- Carries a robot car's wheel on one end and a counting disc on the other, and takes the last gear stage's torque.
- Datum: the gearbox's middle plane, z = 0; the wheel is at -z.
- Housing: 18.8 mm thick, ABS, with 5.6 mm bores and an inner wall at z 8.1.
- Hubs fit a 5.4 mm round with flats 3.7 mm apart. The shaft must stand out 9 mm on each side. The disc needs a stop at z 9.9.
- Driver: 12 teeth, module 0.5, shifted 0.5 module, 11.25 mm away, free from z 4.85 to 7.95; ratio 2.67 to 1.
- Another gear turns loose on the shaft up to z 5.3.
- The housing's front wall is 9.9 mm from the axis.
- Load: 7 N across the shaft at z -29; 110 N mm stalled; 200 rpm.
- 40,000 a year.

Gear and shaft can be a single moulding, which leaves no joint to slip under 110 N mm. Acetal suits both, as the journals run directly in the housing.

The gear has 32 teeth, 2.4 mm wide from z 5.45, and its tips stay 1.3 mm from the front wall. A collar of 7.4 mm runs against the wall with 0.15 mm of play, so the teeth never touch it.

The shaft is 36.8 mm long. It is round to 9.9 mm each way, and the flats begin there, which makes the disc's stop. At that point the wheel bends it with 7 x 19.1 = 134 N mm, about 13 MPa across the flats.

A solid 5.4 mm bar would sink as it cools, so it is cored from both ends at 1.9 mm, with a 2 mm web left in the middle.

CAD program (build123d, mm):

```python
"""Output shaft."""

import math
from build123d import *

DRAFT = 0.6  # degrees, on moulded walls
UP = (Align.CENTER, Align.CENTER, Align.MIN)
SIDES = (-1, 1)
BOX_T = 18.8
BOX_WALL = 1.3
FACE = BOX_T / 2
FLOOR = FACE - BOX_WALL
END_PLAY = 0.15
LEAD_IN = 0.3
MODULE, PRESSURE, BACKLASH = 0.5, 20, 0.1
OUTPUT_WHEEL = (32, 0, 1.2, 1.1)
OUTPUT_Z, OUTPUT_W, COLLAR_D = 5.45, 2.4, 7.4
SHAFT_D, SHAFT_FLATS, SHAFT_OUT, SHAFT_CORE = 5.4, 3.7, 9, 1.9
SHAFT_END = FACE + SHAFT_OUT
SHOULDER = FACE + 0.5  # where the flats begin


def lean(height, degrees=DRAFT):
    return height * math.tan(math.radians(degrees))


def polar(radius, radians):
    return radius * math.cos(radians), radius * math.sin(radians)


def corners(sketch, *points):
    return [v for v in sketch.vertices() if any(math.dist((v.X, v.Y), p) < 0.01 for p in points)]


def section(*points):
    """A closed outline; a third number rounds that corner."""
    with BuildSketch(mode=Mode.PRIVATE) as outline:
        turn = sum(a[0] * b[1] - b[0] * a[1] for a, b in zip(points, points[1:] + points[:1]))
        Polygon(*[p[:2] for p in (points if turn > 0 else points[::-1])], align=None)
        for p in points:
            if len(p) == 3:
                fillet(corners(outline, p[:2]), p[2])
    return outline.sketch


def turned(*points):
    """An outline of radius and height, to revolve about z."""
    return Plane.XZ * section(*points)


def double_d(diameter, flats):
    with BuildSketch(mode=Mode.PRIVATE) as outline:
        Circle(diameter / 2)
        Rectangle(diameter + 1, flats, mode=Mode.INTERSECT)
    return outline.sketch


def spur(teeth, shift, addendum, dedendum):
    """Involute teeth, one of them on +x."""
    pitch, alpha = MODULE * teeth / 2, math.radians(PRESSURE)
    base, root = pitch * math.cos(alpha), pitch - MODULE * (dedendum - shift)
    tip = pitch + MODULE * (shift + addendum)
    thick = MODULE * (math.pi / 2 + 2 * shift * math.tan(alpha)) - BACKLASH / 2

    def half(r):
        angle = math.acos(min(base / r, 1))
        return thick / (2 * pitch) + math.tan(alpha) - alpha - math.tan(angle) + angle

    start, step = max(base, root), 2 * math.pi / teeth
    radii = [start + (tip - start) * k / 4 for k in range(5)]
    with BuildLine(mode=Mode.PRIVATE) as tooth:
        for side in SIDES:
            Spline([polar(r, side * half(r)) for r in radii])
            if root < base:
                Line(polar(root, side * half(base)), polar(base, side * half(base)))
        ThreePointArc(polar(tip, -half(tip)), polar(tip, 0), polar(tip, half(tip)))
        ThreePointArc(polar(root, half(start)), polar(root, step / 2), polar(root, step - half(start)))
    return Face(Wire([edge.rotate(Axis.Z, 360 * k / teeth) for k in range(teeth) for edge in tooth.edges()]))


def level(z):
    return Plane.XY.offset(z)


with BuildPart() as shaft:
    extrude(double_d(SHAFT_D, SHAFT_FLATS), SHAFT_END, both=True)
    chamfer(shaft.edges().group_by(Axis.Z)[0] + shaft.edges().group_by(Axis.Z)[-1], LEAD_IN)
    Cylinder(SHAFT_D / 2, 2 * SHOULDER)
    extrude(level(OUTPUT_Z) * spur(*OUTPUT_WHEEL), OUTPUT_W)
    with Locations((0, 0, OUTPUT_Z)):
        Cylinder(COLLAR_D / 2, FLOOR - END_PLAY - OUTPUT_Z, align=UP)
    for side in SIDES:  # cored from both ends
        revolve(turned((0, side), (SHAFT_CORE / 2 - lean(SHAFT_END), side), (SHAFT_CORE / 2, side * SHAFT_END), (0, side * SHAFT_END)), mode=Mode.SUBTRACT)

result = shaft.part
```
